A toy robot's white back shell needs a red accent on the right of its waist, 200,000 a year, for indoor use where children will pick at its edges. Measured from the midline, the floor and the shell's front seam plane, the flank lies 22.7 mm out at height 163, 26.7 at 169 and 29.7 at 176; the back lies 17.6 mm behind the seam at height 163 and 18.2 at 172.5, and from 15.5 and 19.5 mm out respectively it slopes forward by 8 mm over the next 10 to 12 mm. The shell's wall is 1.6 mm and may be pierced, but inside, a battery that leans back by 12° reaches 12 mm behind the seam at height 168, and its pad, which ends 19 mm out, reaches 13 mm there and further back above, while outside the accent must stay more than 7.4 mm from the midline, above height 162.4, and below 172.4, a limit that rises from 19.3 mm out to 179 at 25.5 mm out.

The accent carries no load, but a fingernail must not lift its edge. I mould it in red ABS, so it needs no masking or paint and can be cemented to an ABS shell.

It follows the shell's surface with a 0.08 mm gap for cement and stands 1.35 mm proud. One piece covers the back, the slope and the flank, and it ends 0.4 mm behind the seam plane, so it does not foul the front shell. Its outline starts 12.2 mm from the midline and sweeps up to height 175.4 at the flank, inside the room given.

Two pegs of 2.3 mm locate it and give the cement more area than the thin skin alone. The inner one passes right through its hole in the wall and stops 14.2 mm behind the seam, about 1 mm short of the battery pad. The outer one reaches 1.2 mm further forward and stops 13 mm behind the seam: 20.6 mm out, the slope has brought the shell's surface forward to about 14.5 mm, so a peg that stopped at 14.2 mm would enter its hole by only 0.3 mm at its axis and not at all on its outer side. At 13 mm it enters by 1.5 mm at its axis, passes outside the pad's edge and stays 1 mm clear of the battery. Both point straight forward, so they draw in the same direction as the rest.

The model, in CadQuery:

```python
"""Right waist accent."""

import math
import cadquery as cq

DRAFT = 1.5
NECK_Z = 218
TORSO = [(22.7, 154, 0.6), (22.7, 163, 1), (26.7, 169, 2), (29.7, 176, 1), (31.7, 177.2, 0.8), (34.1, 190.6, 2), (26.3, 213.3, 1), (22, 214.6, 1.5), (15.5, NECK_Z, 1.5)]
BACK = [(140, 24, 16.9, 9, 5), (154, 26.5, 18, 11, 8), (163, 25.5, 17.6, 10, 8), (172.5, 31.5, 18.2, 12, 8), (183.5, 35.5, 21.2, 10, 10),
        (191, 36, 21.3, 10.5, 10), (203, 32.5, 20.6, 9.5, 8), (213, 29, 18.4, 9, 6), (224, 26, 14.5, 9, 5)]  # z, half width, depth, bevel, drop
BACK_CREASE = 183.5
ACCENT = [(12.2, 166.4, 0.8), (17, 164.4, 2), (24.4, 163.2, 0.5), (28.1, 168.6, 2), (31, 175.4, 0.4), (28.6, 175.4, 0.4), (22.8, 170.6, 0.4), (19, 171.6, 0.5), (14.8, 171.6, 0.6)]
ACCENT_PEGS = [(15.8, 168.4), (20.6, 167.4)]
ACCENT_PEG_ENDS = [14.2, 13]                 # behind the seam; the outer peg follows the shell's slope forward
PEG_D, GLUE = 2.4, 0.1                       # play of a cemented peg
LEAD = 0.3                                   # lead-in chamfer

Z = cq.Vector(0, 0, 1)


def tan(degrees):
    return math.tan(math.radians(degrees))


def both(half):
    """A symmetric outline from its right half."""
    return [*half, *flipped(half)]


def flipped(points):
    return [(-a, b, r) for a, b, r in reversed(points)]


def ring_of(points):
    return zip([points[-1], *points], points, [*points[1:], points[0]])


def inset(points, by):
    """The outline moved inward."""
    way = math.copysign(1, sum(p[0] * q[1] - q[0] * p[1] for _, p, q in ring_of(points)))
    out = []
    for o, p, q in ring_of(points):
        d = cq.Vector(p[0] - o[0], p[1] - o[1], 0).normalized()
        e = cq.Vector(q[0] - p[0], q[1] - p[1], 0).normalized()
        move = Z.cross(d + e) * (way * by / (1 + d.dot(e)))
        out.append((p[0] + move.x, p[1] + move.y, max(p[2] - move.dot(e), 0.3 * p[2])))
    return out


def outline(points, h):
    """Straight sides with blended corners, h behind the seam."""
    wire = cq.Workplane("XZ", origin=(0, -h, 0))
    for i, (o, p, q) in enumerate(ring_of(points)):
        c = cq.Vector(p[0], p[1], 0)
        start, end = (c + (n - c) * min(p[2] / (n - c).Length, 0.47)
                      for n in (cq.Vector(o[0], o[1], 0), cq.Vector(q[0], q[1], 0)))
        wire = wire.lineTo(start.x, start.y) if i else wire.moveTo(start.x, start.y)
        wire = wire.bezier([start, c, end])
    return wire.close().val()


def stepped(points, levels):
    """The outline drawn through levels of (height, inset)."""
    return cq.Workplane(obj=cq.Solid.makeLoft([outline(inset(points, by), h) for h, by in levels], True))


def stud(x, z, h0, h1, d):
    """A round peg from h0 to h1, with a lead-in at its free end, h1."""
    return (
        cq.Workplane("XZ", origin=(x, -h1, z))
        .circle(d / 2)
        .extrude(h0 - h1)
        .faces(">Y")
        .chamfer(LEAD)
    )


def curve(controls):
    """The uniform cubic B-spline of these control points, drawn through its knots."""
    spans = len(controls) - 3
    points = [controls[0]]
    for k in range(1, spans):
        a = 1 / 4 if k == 1 else 1 / 6
        c = 1 / 4 if k == spans - 1 else 1 / 6
        points.append(controls[k] * a + controls[k + 1] * (1 - a - c) + controls[k + 2] * c)
    points.append(controls[-1])
    tangents = [(controls[1] - controls[0]) * (3 * spans), (controls[-1] - controls[-2]) * (3 * spans)]
    return cq.Edge.makeSpline(points, tangents=tangents, parameters=[k / spans for k in range(spans + 1)], scale=False)


def even(rows, count):
    """Rows at even steps, on curves that pass through the given ones and never overshoot them."""
    steps = [math.hypot(b[0] - a[0], max(abs(v - u) for u, v in zip(a[1:3], b[1:3]))) for a, b in zip(rows, rows[1:])]
    rates = [[(v - u) / h for u, v in zip(a, b)] for a, b, h in zip(rows, rows[1:], steps)]
    slopes = [rates[0], *([2 * p * q / (p + q) if p * q > 0 else 0 for p, q in zip(a, b)] for a, b in zip(rates, rates[1:])), rates[-1]]
    out = []
    for i in range(count):
        s, k = i * sum(steps) / (count - 1), 0
        while k < len(steps) - 1 and s > steps[k]:
            s, k = s - steps[k], k + 1
        t, h = s / steps[k], steps[k]
        out.append([(1 + 2 * t) * (1 - t) ** 2 * a + t * (1 - t) ** 2 * h * p + t * t * (3 - 2 * t) * b + t * t * (t - 1) * h * q
                    for a, b, p, q in zip(rows[k], rows[k + 1], slopes[k], slopes[k + 1])])
    return out


def torso_roof(wall):
    """The back up to its crease, lofted through bevelled sections. With wall: the room inside, or a relief if negative."""
    under = 4 + wall / 2

    def moved(k):
        row, before, after = BACK[k], BACK[max(k - 1, 0)], BACK[min(k + 1, len(BACK) - 1)]
        thick = [wall * min(math.hypot(1, (after[i] - before[i]) / (after[0] - before[0])), 2.2) for i in (1, 2)]
        return (row[0], row[1] - thick[0], row[2] - thick[1], *(max(c - 0.55 * wall, 0.4 * c) for c in row[3:]))

    def section(b, w, h, c, d):
        lean, tilt = tan(2), tan(DRAFT) * (1 - 2 * (b - BACK[0][0]) / (BACK[-1][0] - BACK[0][0]))
        half = [(w + under * lean, -under), (w - (h - d) * lean, h - d), (w - c - h * lean, h)]
        corners = [cq.Vector(x, y, 0) for x, y in [*((-x, y) for x, y in half), *reversed(half)]]
        blend = 0.22 * (c + d)
        blends = [0, blend, blend, blend, blend, 0]
        controls = [corners[0]]
        for k in range(5):
            p, q = corners[k], corners[k + 1]
            shares = [0.42 * math.tanh(blends[i] / (q - p).Length / 0.42) for i in (k, k + 1)]
            controls += [p + (q - p) * t for t in (shares[0] or 0.3, 1 - (shares[1] or 0.3))] + [q]
        points = [cq.Vector(p.x, -p.y, b + tilt * p.y) for p in controls]
        return cq.Wire.assembleEdges([curve(points), cq.Edge.makeLine(points[-1], points[0])])

    laid = [moved(k) for k, row in enumerate(BACK) if row[0] <= BACK_CREASE]
    return cq.Workplane(obj=cq.Solid.makeLoft([section(*row) for row in even(laid, 2 * len(laid))]))


def torso_form(wall):
    levels = [(h, h * tan(DRAFT)) for h in (-1 - wall / 2, 32)]
    return stepped(inset(both(TORSO), wall), levels).intersect(torso_roof(wall))


def make_right_accent():
    accent = (
        stepped(ACCENT, [(0.4, 0), (17.6, 0.45), (20.4, 1.4)])
        .intersect(torso_roof(-1.35))
        .cut(torso_form(-0.08))
    )
    peg_roof = torso_roof(-0.6)
    for (x, z), end in zip(ACCENT_PEGS, ACCENT_PEG_ENDS):
        accent = accent.union(stud(x, z, 22, end, PEG_D - GLUE).intersect(peg_roof))
    return accent


result = make_right_accent()
```
